A thin steel spatula that draws wafers out of a cassette has to be carried at the right height above the moving table of a small air slide, and this piece joins the two. Taking the centre of the table's top as datum, the table is 24 x 30 mm with M3 threads 6 mm deep at (±7, 0), and the underside of the spatula lies 10.5 mm above it; the spatula is 2 mm thick at its root and is held from above by two M3 x 8 screws at (0, ±8). The slide pushes with up to 35 N in clean room air, nothing may stand up under the spatula, and 60 pieces are needed a year.

Height and hole places are given, so the real question is how to fit two sets of screws into a small block without their heads lifting the spatula. I mill it from 6061 aluminium, which is light on a moving slide.

- The block is 24 x 30 x 10.5 mm, the table's own outline.
- Two 3.4 mm holes take M3 x 10 cap screws down into the table. Their 6.5 mm counterbores leave a 5 mm floor, so the heads end 2.5 mm below the top and 5 mm of thread enters the table.
- Two M3 threads for the spatula run right through. The screws engage over 6 mm.
- The two pairs stand crosswise, which leaves almost 6 mm of metal between a counterbore and a thread.

At 35 N the load is small; the screw pattern sets the size.

The model, in OpenSCAD:

```openscad
// Spatula riser.

$fn = 96;

T = 1.5; // the spatula's underside lies this far below SPATULA_Z
CLEAR_3 = 3.4;
SPATULA_Z = 68;
SLIDE_TOP = 56;
RISER_HOLES = [[0, -8], [0, 8]];
RISER_FEET = [[-7, 0], [7, 0]];
RISER_SEAT = 5;
eps = 0.01;

height = SPATULA_Z - T - SLIDE_TOP;

module block(x0, x1, y0, y1, z0, z1) {
    translate([x0, y0, z0])
        cube([x1 - x0, y1 - y0, z1 - z0]);
}

module bore(d, start, end, at) {
    for (p = at)
        translate([p[0], p[1], start])
            cylinder(d = d, h = end - start);
}

difference() {
    block(-12, 12, -15, 15, 0, height);
    bore(3, -eps, height + eps, RISER_HOLES);
    bore(CLEAR_3, -eps, height + eps, RISER_FEET);
    bore(6.5, RISER_SEAT, height + eps, RISER_FEET);
}
```
